An aircraft's petrol tank sits inside the nose, beside electrical equipment, and is filled through a hole in the skin. Fuel spilt at the filler must not run into the nose.

- Tank wall: flat, upright, 1.5 mm aluminium. The filler neck stands square on it.
- Skin: its inner face is 61 mm from the tank wall at the filler's axis and leans by 2.6 degrees, toward the tank at the top. The round opening in it is 146 mm across, on the same axis.
- The filler cap is a star grip 117 mm across, turned by a gloved hand.
- A rubber bulb seal pushed onto this part's free rim closes the gap to the skin.
- Spilt fuel leaves at the lowest point through an 8 mm tube, 25 mm from the tank wall.
- The skin lifts off for service and leaves this part on the tank.

20 a year.

A ring round the filler, closed to the tank and sealed to the skin, keeps a spill apart from the electrics. It is a length of 6061-T6 tube, sawn, drilled once and welded to the tank all round, so the joint at the tank needs no gasket.

The outside diameter is 152 mm, 3 mm more all round than the skin's opening, so the seal on its rim meets the skin and not the hole. Inside, 149 mm leave 16 mm round the cap for fingers, and the skin's opening leaves 14. The wall is 1.5 mm like the tank's, which lets both edges of the weld heat alike.

It is 52 mm long at its axis. From a square rim the leaning skin would stand between about 6 and 13 mm, and farthest at the bottom, where the fuel runs. That is too much for one bulb: if it still touches at 13 mm, it is squashed to less than half its height at 6. So the rim is a saw cut 2.6 degrees off square, 55.5 mm from the tank at the bottom and 48.5 at the top, which leaves 9 mm to the skin, within 1 mm, all round. The 8.1 mm drain hole lies at the bottom, in the middle of the long side, and the drain tube is welded into it.

CAD program (CadQuery, mm):

```python
"""Filler well."""

import cadquery as cq

TANK_T = 1.5
WELL_D = 152
WELL_L = 52  # at the axis
RIM_LEAN = 2.6  # degrees, as the skin
DRAIN_AT = 25
DRAIN_D = 8


def make_filler_well():
    """Catches what is spilt at the filler, and drains it overboard. The tank wall is at z = 0, z points along the filler's axis to the skin, and x points down."""
    well = cq.Workplane("XY").circle(WELL_D / 2).circle(WELL_D / 2 - TANK_T).extrude(WELL_L + 10)
    above_rim = (
        cq.Workplane("XY", origin=(0, 0, WELL_L))
        .transformed(rotate=(0, -RIM_LEAN, 0))
        .rect(2 * WELL_D, 2 * WELL_D)
        .extrude(WELL_L)
    )
    well = well.cut(above_rim)  # the rim, longest at the bottom
    drain = (
        cq.Workplane("YZ", origin=(WELL_D / 2 - TANK_T, 0, DRAIN_AT))
        .circle((DRAIN_D + 0.1) / 2)
        .extrude(10, both=True)
    )
    return well.cut(drain)


result = make_filler_well()
```
